- Seats on the back of a finger's last bone and passes a hand exoskeleton's force to it. Index, middle and ring fingers: three per device.
- Datum: an M3 pin across the finger. It carries the end of a 4 mm thick link, 8 wide, which runs 4 mm past the pin and turns by up to 45°.
- The finger's back lies about 15 mm below the pin.
- A strap 16 wide and 0.8 thick holds it to the finger and must be replaceable.
- Room: 22 mm along the finger, 20 across.
- Peak load at the pin: 330 N, at a slant in the finger's plane.
- Worn on skin, indoors; 60 a year.

The link needs a fork: two cheeks 3 mm thick, 4.4 apart, on a lug 10 mm long. The link's corners sweep at most 5.7 mm round the pin, so the base starts 7.5 below it.

The base is 20 × 18, with an arch 15 wide and 5 deep that sits on the finger. Sharp end edges on the arch would press across the finger's back under load, so the arch's rim is rounded to a radius of 1 all round. The base's outer edges, below and at the four corners, have 0.6. The strap runs through a passage in the base, 17 × 2.4, and can be pulled out.

That passage makes the weak spot, since the short lug stands on its roof and bends it. So the roof is 3.4 thick and the lug's root has a radius of 2.5. I estimate 45 MPa there at 330 N, which is all that PLA bears along its layers: no margin, and to be tested.

Across the layers PLA bears much less. The support is therefore printed solid on its side, with props under the cheeks, so that the roof bends along the layers. The pivot is drilled to 3.1.

CAD program (CadQuery, mm):

```python
"""Distal support."""

import cadquery as cq

LEAD_IN = 0.4
CORE_T = 4
GAP = 0.2
FORK = CORE_T + 2 * GAP
PIVOT, PIVOT_LEAD_IN = 3.1, 0.3  # drilled, and runs on an M3 screw
BASE_W, BASE_H, UPRIGHT_H, CHEEK = 18, 12.5, 15, 3
SUPPORT_L = 20
LUG_L = 10
ARCH_W, ARCH_H, ARCH_ROUND = 15, 5, 1  # the arch's rim is rounded, since it presses on skin
PASSAGE_L, PASSAGE_H, PASSAGE_DOWN = 17, 3, 11.8  # the strap's passage: its floor lies PASSAGE_DOWN + PASSAGE_H / 2 below the pin; its height here is DISTAL_PASSAGE_H
DISTAL_PASSAGE_H, LUG_FILLET = 2.4, 2.5  # a distal support's short lug stands on the passage's roof, which is thicker there, and has a rounded root
ON_BASE = (True, True, False)


def bore_tool(d, length, mouth, depth):
    """What a hole along z takes away, centred, with a lead-in at both ends."""
    half = [(0, length / 2), (mouth / 2, length / 2), (d / 2, length / 2 - depth)]
    profile = half + [(x, -z) for x, z in reversed(half)]
    return cq.Workplane("XZ").polyline(profile).close().revolve(360, (0, 0), (0, 1))


def pivot_tool(length, d=PIVOT):
    return bore_tool(d, length, d + 2 * PIVOT_LEAD_IN, PIVOT_LEAD_IN)


FORK_W = FORK + 2 * CHEEK
length = SUPPORT_L
upright_l = LUG_L
upright_w = FORK_W

top, hole = -UPRIGHT_H / 2, pivot_tool(upright_w)
arch_r = (ARCH_W**2 / 4 + ARCH_H**2) / (2 * ARCH_H)

base = cq.Workplane("YZ").center(0, top - BASE_H / 2).rect(BASE_W, BASE_H).extrude(length / 2, both=True)
arch = cq.Workplane("YZ").center(0, top - BASE_H + ARCH_H - arch_r).circle(arch_r).extrude(length / 2, both=True)
support = base.cut(arch)  # sits on the phalanx
support = (
    support.edges()
    .filter(lambda e: e.Center().z < top - 0.01 and abs(e.Center().y) < BASE_W / 2 - 0.01)
    .fillet(ARCH_ROUND)  # the arch's rim, ends included
)
support = support.edges("|X").edges("<Z").edges("<Y or >Y").fillet(0.6)  # runs on up the corners

passage = cq.Workplane("XY", origin=(0, 0, -PASSAGE_DOWN - PASSAGE_H / 2)).box(
    PASSAGE_L, BASE_W, DISTAL_PASSAGE_H, centered=ON_BASE
)
support = support.cut(passage).union(cq.Workplane("XY").box(upright_l, upright_w, UPRIGHT_H))
support = (
    support.edges("|Y")
    .filter(lambda e: abs(e.Center().z - top) + abs(abs(e.Center().x) - upright_l / 2) < 0.01)
    .fillet(LUG_FILLET)
)

support = support.cut(cq.Workplane("XY").box(length, FORK, UPRIGHT_H))
support = (
    support.edges("|X")
    .edges(">Z")
    .filter(lambda e: abs(e.Center().y) < FORK / 2 + 0.1)
    .chamfer(LEAD_IN)
)

result = support.cut(hole.rotate((0, 0, 0), (1, 0, 0), 90))
```
